- Closes the underside of a waterproof micro servo and lets its lead out. 30,000 needed a year.
- Heights count from the servo's underside, x from its middle.
- The case above ends at z 3.1. It is 22.6 × 12.6 mm outside and 20.6 × 10.4 mm inside, with cut inner corners. The cover must locate in it.
- A rubber ring, 0.4 mm wide and 1.0 mm high, seals the seam against 1 m of water.
- A board of 18.5 × 9.3 mm with cut corners lies at z 2.3 to 3.1 and needs backing from below. Solder legs reach down to z 1.7.
- The motor above the board spans x 1.35 to 9.35, from z 3.5 up.
- Four 1.2 mm screws at (±9.9, ±4.9) clamp it from below. Their heads, 2.3 × 0.85 mm, may not stand out.
- The lead's grommet needs a 5.3 mm hole in a 0.9 mm floor at x −5.

This is a shallow tray that has to seal, locate and back the board within 3.8 mm of height. I mould it in glass-filled PBT, which keeps its size in water.

The gasket's groove is 0.64 mm wide and 0.75 mm deep, so the 1.0 mm ring is squeezed by a quarter when the cover closes. It cuts across the corners, which leaves the screws outside the seal.

The floor is 0.9 mm, as the grommet needs, and gives the solder legs 0.8 mm of air. The tray's corners stay filled up to z 2.2 as four ledges, 0.1 mm under the board.

Two spigots, 0.7 mm high, locate in the case with 0.1 mm of play a side. The one at the motor's end is cut back to stay 0.25 mm clear of the can. It meets the end wall only, so it is the two screws there, in their 1.3 mm holes, that keep this end from swinging sideways.

Corner reliefs 1.3 mm high sink the screw heads by 0.45 mm.

The part in build123d (millimetres):

```python
"""Bottom cover."""

from collections import namedtuple
from math import copysign, sqrt
from build123d import *

LENGTH = 22.6
WIDTH = 12.6
EDGE = 0.5  # the corners are rounded by 0.1 more, the bottom edge by 0.1 less
DRAFT = 0.6
INSIDE_R = 0.3  # where walls meet a floor
SEAM_Z = 3.1
MOTOR_X = 5.35
LEAD_IN = 0.3
GROOVE_W = 0.64
GROOVE_H = 0.75
Octagon = namedtuple("Octagon", "x y cut radius nose", defaults=[0])
ROOM = Octagon(10.3, 5.2, 12.7, 1.2)  # inside the middle case, the one above this cover, at its open end
GASKET = Octagon(10.6, 5.5, 13.1, 1.5)
TRAY = Octagon(9.4, 4.8, 11.2, 0.8)  # inside the bottom cover
SCREW_X, SCREW_Y = 9.9, 4.9
SCREWS = [(i * SCREW_X, j * SCREW_Y) for i in (-1, 1) for j in (-1, 1)]
SCREW_HOLE_D = 1.3
RELIEF, RELIEF_Z = 3, 1.3
FLOOR_T, LEDGE_W, LEDGE_Z = 0.9, 0.5, 2.2
SPIGOT_L, SPIGOT_H, SPIGOT_X, SPIGOT_GAP = 3.4, 0.7, -7.6, 0.25  # the gap is to the motor
GROMMET_X = -5
GROMMET_HOLE_D = 5.3
MOTOR_W = 8


def octagon(size, grow=0):
    x, y, cut = size.x + grow, size.y + grow, size.cut + grow * sqrt(2)
    with BuildSketch() as outline:
        half = [(x, cut - x), (cut - y, y), (y - cut, y), (-x, cut - x)]
        corners = half + [(-u, -v) for u, v in half]
        Polygon(*[(u - size.nose, v - copysign(size.nose, v)) if u == -x else (u, v) for u, v in corners], align=None)
        fillet(outline.vertices(), max(size.radius + grow, 0.3))
    return outline.sketch


def plate(length, width, radius=0, at=(0, 0)):
    with BuildSketch() as outline:
        with Locations(at):
            RectangleRounded(length, width, radius) if radius else Rectangle(length, width)
    return outline.sketch


def drafted(sketch, z0, z1, angle=DRAFT):
    """The sketch extruded from height z0 to z1, narrowing on the way by the draft angle."""
    prism = Solid.extrude(sketch.face().moved(Location((0, 0, z0))), (0, 0, z1 - z0))
    walls = [f for f in prism.faces() if abs(f.normal_at().Z) < 0.5]
    return prism.draft(walls, Plane((0, 0, z0), z_dir=(0, 0, z1 - z0)), angle)


def bottom_cover_skin():
    with BuildPart() as skin:
        add(drafted(plate(LENGTH, WIDTH, EDGE + 0.1), SEAM_Z, 0))
        for x, y in SCREWS:  # reliefs for the screw heads
            corner = (x / SCREW_X * LENGTH / 2, y / SCREW_Y * WIDTH / 2)
            add(drafted(plate(2 * RELIEF, 2 * RELIEF, RELIEF / 2, corner), RELIEF_Z, -0.1, -3), mode=Mode.SUBTRACT)
        fillet(skin.edges().group_by(Axis.Z)[0], EDGE - 0.1)
    return skin.part


with BuildPart() as tray:
    add(drafted(octagon(TRAY._replace(cut=TRAY.cut - LEDGE_W * sqrt(2))), SEAM_Z, FLOOR_T))  # the corners stay as ledges that back the board
    fillet(tray.edges().group_by(Axis.Z)[0], INSIDE_R)
    add(drafted(octagon(TRAY), SEAM_Z, LEDGE_Z))
with BuildPart() as cover:
    add(bottom_cover_skin())
    add(tray.part, mode=Mode.SUBTRACT)
    with BuildSketch(Plane.XY.offset(SEAM_Z)):  # groove for the gasket
        add(octagon(GASKET, GROOVE_W / 2))
        add(octagon(GASKET, -GROOVE_W / 2), mode=Mode.SUBTRACT)
    extrude(amount=-GROOVE_H, mode=Mode.SUBTRACT)
    with BuildSketch() as spigots:  # they locate in the middle case
        with Locations((SPIGOT_X, 0)):
            Rectangle(LENGTH, WIDTH, align=(Align.MAX, Align.CENTER))
        with Locations((LENGTH / 2, 0)):
            Rectangle(LENGTH / 2, SPIGOT_L)
        add(octagon(ROOM, -0.1), mode=Mode.INTERSECT)
        add(octagon(TRAY), mode=Mode.SUBTRACT)
        with Locations((MOTOR_X, 0)):
            Rectangle(MOTOR_W + 2 * SPIGOT_GAP, WIDTH, mode=Mode.SUBTRACT)
    for outline in spigots.faces():
        add(drafted(outline, SEAM_Z, SEAM_Z + SPIGOT_H, 1))
    chamfer([e for e in cover.edges().group_by(Axis.Z)[-1] if e.center().X > 0], LEAD_IN / 2)
    with Locations((GROMMET_X, 0, FLOOR_T)):
        Hole(GROMMET_HOLE_D / 2, FLOOR_T)
    with Locations(*[Plane((x, y, RELIEF_Z), z_dir=(0, 0, -1)) for x, y in SCREWS]):
        Hole(SCREW_HOLE_D / 2, SEAM_Z)

result = cover.part
```
